Inside a robot wrist, a belt pulley must drive a small mitre gear at up to 6,000 rpm and 3.8 N m peak. Distances count from the gears' common apex. The gear has a 10 mm bore, its back at 28 mm, and a 3 mm cross pin at 23.5 mm. Two 15 × 32 × 9 mm ball bearings lie at 30 to 39 mm and 65 to 74 mm, against a housing shoulder between them; their inner rings turn. The pulley, from 81.5 to 93.5 mm, has a 14 mm bore with a 5 mm key and an M4 set screw that holds it endwise, and pulls sideways with about 400 N. A cover's inner face lies at 97.8 mm. The gears' room is greased, the belt's is dry, and 300 are made a year.

Gear, two bearings and pulley follow one another on the axis, so the shaft is a stepped bar that is loaded from both ends. It is turned from 42CrMo4, 81 mm long, and ends at 94 mm, 3.8 mm short of the cover.

A 19 mm collar, 2 mm wide, separates the gear's back from the first bearing and fixes both. The gear seat is 9.98 mm, with a reamed 3 mm cross hole. It is the weakest place in torsion, but 3.8 N m gives only about 26 MPa there. The bearing length is 15.01 mm, a light press for the turning inner rings. A circlip groove at 74 mm keeps the second bearing on. Beyond it the shaft drops to 13.98 mm, so the pulley slides on, with a 10 mm keyseat under it. Belt pull bends the groove section with 400 N × 13 mm, about 18 MPa.

The part in OpenSCAD (millimetres):

```openscad
// Bevel shaft.

$fn = 96;

LIGHT_PRESS = 0.01;
KEY = [5, 5, 3];  // DIN 6885 for a 14 shaft: width, height, depth in the shaft
MOTOR_SHAFT = 14;
EDGE = 0.5;

// z from the gears' common apex, toward the pulley
BEVEL_START = 13;
BEVEL_BACK = 28;
BEVEL_BORE = 10;
BEVEL_PIN = 23.5;
COLLAR_END = 30;
SEAT_END = 77;
SHAFT_END = 94;

GEAR_D = BEVEL_BORE - 0.02;
COLLAR_D = 19;
SEAT_D = 15 + LIGHT_PRESS;
HUB_D = MOTOR_SHAFT - 0.02;

CIRCLIP_GROOVE = [14.3, 74, 75.1];  // DIN 471 for 15: diameter, low, high
SHAFT_KEY = [10, 88];  // length, middle
PIN_D = 3;

// A turned shape along z, with its outer corners chamfered.
module turned_shaft() {
    rotate_extrude()
        polygon([
            [0, BEVEL_START],
            [GEAR_D / 2 - EDGE, BEVEL_START],
            [GEAR_D / 2, BEVEL_START + EDGE],
            [GEAR_D / 2, BEVEL_BACK],
            [COLLAR_D / 2 - EDGE, BEVEL_BACK],
            [COLLAR_D / 2, BEVEL_BACK + EDGE],
            [COLLAR_D / 2, COLLAR_END - EDGE],
            [COLLAR_D / 2 - EDGE, COLLAR_END],
            [SEAT_D / 2, COLLAR_END],
            // circlip groove
            [SEAT_D / 2, CIRCLIP_GROOVE[1]],
            [CIRCLIP_GROOVE[0] / 2, CIRCLIP_GROOVE[1]],
            [CIRCLIP_GROOVE[0] / 2, CIRCLIP_GROOVE[2]],
            [SEAT_D / 2, CIRCLIP_GROOVE[2]],
            // the chamfer takes the whole step down to the hub's seat
            [SEAT_D / 2, SEAT_END - (SEAT_D - HUB_D) / 2],
            [HUB_D / 2, SEAT_END],
            [HUB_D / 2, SHAFT_END - EDGE],
            [HUB_D / 2 - EDGE, SHAFT_END],
            [0, SHAFT_END]
        ]);
}

// The keyseat's floor lies toward +x.
module keyseat(d, middle, length) {
    translate([d / 2 - KEY[2], 0, middle])
        rotate([0, 90, 0])
            hull()
                for (side = [-1, 1])
                    translate([side * (length - KEY[0]) / 2, 0, 0])
                        cylinder(d = KEY[0], h = KEY[1]);
}

module pin_hole() {
    translate([0, 0, BEVEL_PIN])
        rotate([0, 90, 0])
            cylinder(d = PIN_D, h = BEVEL_BORE + 2, center = true);
}

// It carries a mitre gear at one end, and a keyed hub at the other.
difference() {
    turned_shaft();
    keyseat(MOTOR_SHAFT, SHAFT_KEY[1], SHAFT_KEY[0]);
    pin_hole();
}
```
